Each pole of a 12 kV breaker has a brazed vacuum interrupter cast into epoxy, which shrinks as it cures and cools and would crack the ceramic if it gripped it directly. A soft layer is needed between the two, 4,500 a year, that withstands the casting heat, then −15 to +40 °C, and leaves no air gaps under a 75 kV impulse. From the ceramic's lower end, its 88 mm cylinder runs up to 135 mm; at both ends a thin steel cap of 83 mm diameter and 9 mm height is brazed on, with its outer corner rounded to 3.5 mm, and the finished pole is 122 mm across.

Silicone stays soft in the cold, bears the heat of casting and insulates. It is injected round the finished interrupter, because a sleeve pulled on could trap air, and air would spark under high voltage.

Over the ceramic the jacket is 2 mm thick. That leaves (122 − 92) / 2 = 15 mm of resin outside it. Whether 2 mm takes up all the shrinkage must be shown by heating and cooling cast poles.

The jacket also covers the outer rims of the ceramic's end faces and laps 5 mm over each cap. The ceramic's sharp edges and the brazed seams are where hard resin would do most harm. The caps are straight for only 9 − 3.5 = 5.5 mm, so each lap ends before the rounding.

Outside it is one plain cylinder, 92 mm across and 145 mm long. It thickens inward to 4.5 mm over the caps, so between its ends the shrinking resin finds no step to catch on.

CAD program (CadQuery, mm):

```python
"""Silicone jacket."""

import cadquery as cq

CERAMIC_H = 135
CERAMIC_R = 44
JACKET_T = 2
END_CAP_R = 41.5
JACKET_LAP = 5


def make_silicone_jacket():
    """It laps over both seals."""
    r, low, top = CERAMIC_R + JACKET_T, -JACKET_LAP, CERAMIC_H + JACKET_LAP
    return (
        cq.Workplane("XY", origin=(0, 0, low))
        .circle(r)
        .circle(END_CAP_R)
        .extrude(top - low)
        .cut(cq.Workplane("XY").circle(CERAMIC_R).extrude(CERAMIC_H))
    )


result = make_silicone_jacket()
```
